Design the front cover of a contactor. It closes the housing over the coil and keeps the magnet core on its seat. Origin: on the housing's centre line, x across, y along, with the rim at z = 107 mm.

The housing is 56 × 82 mm outside at its foot and tapers to 55.1 × 81.1 mm at the rim; its opening there is 48 × 57.4 mm. Four long M4 screws at x ±23, y ±36.2 clamp the whole stack through the cover. Head and spring washer are 3.6 mm high together and 9 mm across, and should stay below the front face.

The core's back, 22 × 56 mm, is level with the rim. It needs 1 mm of free space to recoil. Two rubber pads, 9 × 9 × 3 mm, sit behind it at y ±18. They must be squeezed to 2.5 mm with room to bulge in x, and then push on the cover with 250 N together.

The front takes a rating label up to 32 × 78 mm. The coil is warm, and contacts arc deeper in the housing. Yearly need: 3,000.

The cover closes a case with a hot coil and arcs inside and carries a steady 250 N. A thermoplastic could creep under that, so it is compression-moulded in BMC, with 0.5° draft.

It is 55 × 81 mm and 10 mm high. The corners drop to ledges 2.5 mm thick, so the screw heads lie below the front. Each ledge holds 250 / 4 = 62.5 N, with its screw 5.2 mm from the step. If the step's 10 mm edge alone carried this, it would see 62.5 × 5.2 / (10 × 2.5² / 6) = 31 MPa, which BMC can bear.

Underneath, a field 1 mm deep gives the core its recoil. Two pockets in it, 14 × 9.4 mm, have their floors 2.5 mm above the rim. That squeezes the pads by 0.5 mm and leaves them room at their ends. Two ribs reach 3 mm into the housing with 0.2 mm of play and centre the cover across its width.

Hollows beside the core field thin the section. The label lies in a field 0.4 mm deep. The front also has three shallow windows, and one side a small drilled recess.

The part in build123d (millimetres):

```python
"""Contactor cover. Z counts from the back plate, behind the contactor's 2 mm mounting plate: the housing's rim is at z = 107, the cover's front at 117."""

import math
from build123d import *

def four(u, v):
    return [(-u, -v), (u, -v), (-u, v), (u, v)]


DRAFT = 0.5
PLAY = 0.2
CLEAR = {2.9: 3.2, 3: 3.4, 3.5: 3.8, 4: 4.5, 5: 5.5, 6: 6.6}  # clearance holes
LABEL_DEPTH = 0.4  # of the fields that take the rating labels
STARTER_HALF = 41
HOUSING_HALF = 28
HOUSING_TOP = 107
LID_SEAT = 109.5
LID_TOP = 117
TIE_SCREWS, LID_FIELD, LID_WINDOW = four(23, 36.2), (16, 39), (0, -10)
LID_SPOT, LID_SPOT_D = (0, 112.5), 4  # round recess in the cover's right side
RECESS_FLOOR = 26
CUSHION_W = 9
CUSHION_Y = 18
CUSHION_SEAT, CUSHION_ROOM, CORE_FLOAT = 2.5, 14, 1  # depth and length of a pad's pocket, which it fills to 71%, and the air behind the core
CORE_HALF = 28
CORE_STACK = 22
CORE_LEGS = (9, 19)


def outline(*corners):
    """A polygon; a corner (u, v, radius) is rounded."""
    if sum(a[0] * b[1] - a[1] * b[0] for a, b in zip(corners, corners[1:] + corners[:1])) < 0:
        corners = corners[::-1]
    with BuildSketch() as sketch:
        Polygon(*[corner[:2] for corner in corners], align=None)
        for u, v, *radius in corners:
            if radius and radius[0]:
                fillet(sketch.vertices().sort_by_distance((u, v, 0))[0], radius[0])
    return sketch.sketch


def rect(u0, u1, v0, v1, radius=0):
    return outline((u0, v0, radius), (u1, v0, radius), (u1, v1, radius), (u0, v1, radius))


def discs(d, *centres):
    with BuildSketch() as sketch:
        with Locations(*(centres or [(0, 0)])):
            Circle(d / 2)
    return sketch.sketch


def slot(width, start, end):
    way = Vector(end) - Vector(start)
    with BuildSketch() as sketch:
        with Locations(Vector(start) + way / 2):
            SlotCenterToCenter(way.length, width, rotation=math.degrees(math.atan2(way.Y, way.X)))
    return sketch.sketch


def pad(sketch, start, end, on=Plane.XY, draft=0, mode=Mode.ADD):
    """Extrudes a sketch between two coordinates of the axis square to its plane; draft narrows it toward the end."""
    if on == Plane.XZ:
        start, end = -start, -end
    prism = extrude(sketch, abs(end - start), taper=draft, mode=Mode.PRIVATE)
    add(on.offset(start).location * (prism if end > start else prism.mirror(Plane.XY)), mode=mode)


def cut(sketch, start, end, on=Plane.XY, draft=0):
    pad(sketch, start, end, on, draft, Mode.SUBTRACT)


def cover_moulding():
    across, along = LID_FIELD
    with BuildPart() as cover:
        pad(rect(0.5 - HOUSING_HALF, HOUSING_HALF - 0.5, 0.5 - STARTER_HALF, STARTER_HALF - 0.5, 1.5), HOUSING_TOP, LID_TOP, draft=DRAFT)
        with Locations(*four(HOUSING_HALF, STARTER_HALF)):
            cut(rect(-10.5, 10.5, -10, 10, 4), LID_TOP, LID_SEAT, draft=DRAFT)
        cut(rect(-across, across, -along, along, 1), LID_TOP, LID_TOP - LABEL_DEPTH, draft=DRAFT)
        with Locations((0, -STARTER_HALF + 4), LID_WINDOW, (0, STARTER_HALF - 4)):
            cut(rect(-5, 5, -7, 7), LID_TOP, LID_TOP - 3, draft=DRAFT)
        with Locations(LID_WINDOW):
            pad(slot(5, (0, -2), (0, 2)), LID_TOP - 3, LID_TOP - 1, draft=DRAFT)
        cut(rect(-CORE_STACK / 2 - 0.4, CORE_STACK / 2 + 0.4, -CORE_HALF - 0.4, CORE_HALF + 0.4, 1), HOUSING_TOP, HOUSING_TOP + CORE_FLOAT, draft=DRAFT)
        with PolarLocations(0, 2):
            cut(rect(-CUSHION_ROOM / 2, CUSHION_ROOM / 2, CUSHION_Y - CUSHION_W / 2 - PLAY, CUSHION_Y + CUSHION_W / 2 + PLAY, 1), HOUSING_TOP, HOUSING_TOP + CUSHION_SEAT, draft=DRAFT)
            cut(rect(CORE_STACK / 2 + 3, HOUSING_HALF - 7.5, -CORE_HALF, CORE_HALF, 2), HOUSING_TOP, LID_TOP - 3.5, draft=DRAFT)
            pad(rect(HOUSING_HALF - 7, HOUSING_HALF - 4 - PLAY, -CORE_LEGS[1], CORE_LEGS[1]), HOUSING_TOP, HOUSING_TOP - 3, draft=DRAFT)  # locates it in the housing
        cut(discs(CLEAR[4], *TIE_SCREWS), HOUSING_TOP, LID_SEAT, draft=DRAFT)
    return cover.part


with BuildPart() as cover:
    add(cover_moulding())
    cut(discs(LID_SPOT_D, LID_SPOT), RECESS_FLOOR, HOUSING_HALF, Plane.YZ)

result = cover.part
```
